A small polypropylene water tank in a mopping robot needs its top closed for good. Positions are from the centre of the robot's wheel axle, x left and y back; heights are from the floor.

The tank's rim is at 67 mm. Its outline has corners at (119, 48), (162, 48), (151, 79), (131, 109) and (119, 109), rounded to 5 mm, and the wall is 1.6 mm thick. Two polypropylene hose elbows enter from above at (127, 98) and (130, 62). Each has a 4 mm stem that reaches 3 mm down from its shoulder, and stands 5 mm above the lid. The robot's shell begins at 74 mm.

The tank is vented, so there is no pressure, but it must never leak onto the electronics beside it. 200,000 a year.

Never leaking, with no need to open it again, points to welding. The lid is therefore moulded in the same polypropylene as tank and elbows, since unlike plastics wouldn't fuse.

The height is tight. From 67 to 74 mm there are 7 mm and the elbows take 5, so the plate can be 2 mm at most. I make it 1.6 mm, like the tank's wall, which leaves 0.4 mm under the shell.

The plate covers the full width of the rim, which is the weld face. A lip 1.5 mm deep and 1.2 mm wide drops inside the wall with 0.1 mm of play and holds the lid in place while it is welded.

A 1.6 mm hole would hold the elbows poorly. Bosses 7 mm across lengthen both holes to 3.1 mm, which takes the whole stem. The holes are 4.1 mm, so the elbows go in by hand before they are welded.

The model, in CadQuery:

```python
"""Tank lid."""

import cadquery as cq

TANK = [(119, 48), (162, 48), (151, 79), (131, 109), (119, 109)]
TANK_TOP = 67
TANK_PORTS = [(127, 98), (130, 62)]
ELBOW_D = 4


def tank_outline(z0, z1, inset=0):
    """A polygon with its corners rounded."""
    outline = cq.Workplane("XY", origin=(0, 0, z0)).polyline(TANK).close()
    if inset:
        outline = outline.offset2D(-inset)
    return outline.extrude(z1 - z0).edges("|Z").fillet(5 - inset)


plate = tank_outline(TANK_TOP, TANK_TOP + 1.6)
rim = tank_outline(TANK_TOP - 1.5, TANK_TOP, 1.7).cut(tank_outline(TANK_TOP - 1.5, TANK_TOP, 2.9))
bosses = (
    cq.Workplane("XY", origin=(0, 0, TANK_TOP - 1.5))
    .pushPoints(TANK_PORTS)
    .circle((ELBOW_D + 3) / 2)
    .extrude(1.5)
)

lid = (
    plate.union(rim)
    .union(bosses)
    .copyWorkplane(cq.Workplane("XY", origin=(0, 0, TANK_TOP + 1.6)))
    .pushPoints(TANK_PORTS)
    .hole(ELBOW_D + 0.1)
)

result = lid
```
